A fingertip pad sits in an aluminium yoke that turns on a fixed steel post. This is the bearing between them. Heights are from the yoke's underside.

- Post: stem 5.47 mm in diameter, ending at height 6.2. It rises from a 14 mm disc whose top is 0.5 below the yoke.
- Yoke: 8 mm bore through a floor 9 thick. The yoke is only 10 deep there, so 1 mm of wall remains at front and back.
- A 1.5 mm cross pin passes through the yoke at height 7.3 and must stay free.
- Grease arrives through 2.5 mm holes in the yoke's front and back, at height 3.5.
- Motion: 124° to and fro, up to 960°/s.
- Load: the yoke's weight, and a side push of 10 N, at most 40 N, at height 27.
- Three a year.

A side push high above a short post tries to rock the yoke, so the bush uses all the length there is. Its body is 6.2 mm long, 0.35 mm short of the cross pin, and a 0.5 mm flange fills the gap down to the disc. Of these 6.7 mm, the 0.3 mm lead-ins at the bore's foot and the stem's top leave 6.1 to guide the yoke, with their middle at height 2.85. The 0.03 mm of play then lets the pad rock about 0.03 × (27 − 2.85) / 6.1 = 0.12 mm to each side.

Phosphor bronze runs well on steel with grease. The piece is turned, and its 5.5 mm bore is reamed through body and flange together. The flange is 9.5 mm across, just inside the yoke's depth, and carries the weight on the disc.

The yoke's 1 mm wall would swell under a press fit, so the body is 0.02 mm under its bore and is bonded in. A 1.5 mm cross hole lines up with the yoke's grease holes.

CAD program (CadQuery, mm):

```python
"""Yaw bush. Bonded into the yoke, whose wall is too thin for a press fit; its flange rests on the post's base."""

import cadquery as cq

LEAD_IN = 0.3
SLIP = 0.02
YOKE_GAP = 2
YAW_POST_D = 5.5
YAW_POST_BASE_T = 1.5
BUSH_D, BUSH_L, BUSH_FLANGE_D, BUSH_FLANGE_T = 8, 6.2, 9.5, YOKE_GAP - YAW_POST_BASE_T
GREASE_D, GREASE_Z = 2.5, 3.5

bush = (
    cq.Workplane("XY")
    .circle((BUSH_D - SLIP) / 2)
    .extrude(BUSH_L)
    .faces(">Z")
    .edges()
    .chamfer(LEAD_IN)
    .faces("<Z")
    .workplane()
    .circle(BUSH_FLANGE_D / 2)
    .extrude(BUSH_FLANGE_T)
    .faces("<Z")
    .workplane()
    .hole(YAW_POST_D)
    .faces("<Z")
    .edges(cq.selectors.RadiusNthSelector(0))
    .chamfer(LEAD_IN)
)

grease_hole = (
    cq.Workplane("XZ", origin=(0, 0, GREASE_Z))
    .circle((GREASE_D - 1) / 2)
    .extrude(BUSH_D / 2, both=True)
)

result = bush.cut(grease_hole)
```
